Inside a refrigerator for flammable solvents, an air guide and a fan cover are screwed to the rear wall. Each screw needs a fixed point that lets no vapour through to the insulation.

Take the rear face of the plastic liner as datum. The liner is 3 mm polystyrene with a 9.5 mm hole at each point. The part is fitted from behind, before rigid foam is poured round it. The mounted pieces seat 23 mm in front of the datum. Their 4.2 mm tapping screws enter by up to 11 mm from that seat. Foam presses from behind during filling. In service the weight is a few newtons a screw; allow 30 N sideways at the seat for a knock from a bottle. Temperatures are 3 to 16 °C, with damp air. There are eight in each cabinet, so 24,000 a year.

At 24,000 a year a small moulding is the obvious choice. HIPS matches the polystyrene liner.

The part is a post with a flange. The flange, 20 mm across and 2 thick, bears on the liner's rear face, so a screw pulling forward cannot draw the post through. The post starts at 9 mm diameter, passes the 9.5 mm hole and ends at the 23 mm seat.

The screw's pilot hole is 3.4 mm and 12.5 deep, which leaves 1.5 mm beyond the longest screw. A 4.6 mm core from the rear keeps the root from sinking. The two holes stop 2 mm apart, and that web is the vapour barrier through the post. Round the post, the 9.5 mm hole leaves a gap of 0.25 mm, and a flange that only lay dry on the liner would let vapour past, so the flange is bonded down.

With 30 N at the seat, 23 mm from the flange, bending is 690 N mm / 67 mm³ = 10 MPa, well under the strength of HIPS. One degree of draft lets the post leave a simple two-part tool.

The bond also keeps the anchor from turning. Flange and post are round, and foam that holds about 0.1 MPa in shear grips the flange's rear and rim with only some 0.3 N m, while a 4.2 mm screw needs about 0.5 N m to form its thread. Before foaming, the flange is therefore pressed home on an unbroken ring of two-part acrylic adhesive, from the hole out to the 20 mm rim, and left to cure. Even at 1 MPa that ring holds 1.9 N m, and it shuts the gap to vapour.

The model, in CadQuery:

```python
"""Anchor. Foamed-in post for a screw inside the chamber; blind, so that no vapour passes."""

import math
import cadquery as cq

DRAFT = 1
LINER_T = 3  # the thinnest wall that forms at this size
BACK_Y = 530
GUIDE_Y = 508
GUIDE_T = 2


def peg(d, h, at=(0, 0, 0), draft=DRAFT):
    """A drafted round peg that stands on at and narrows away from it; a negative h runs toward -Z."""
    tip = d / 2 - abs(h) * math.tan(math.radians(draft))
    return cq.Solid.makeCone(d / 2, tip, abs(h), cq.Vector(*at), cq.Vector(0, 0, h))


high = BACK_Y + LINER_T - GUIDE_Y - GUIDE_T
anchor = (
    cq.Workplane(obj=peg(20, -2))  # flange; bonded to the liner all round before foaming, against turning and vapour
    .union(peg(9, high))
    .cut(peg(3.4, -12.5, (0, 0, high), 0.5))
    .cut(peg(4.6, high - 12.5, (0, 0, -2)))
)

result = anchor
```
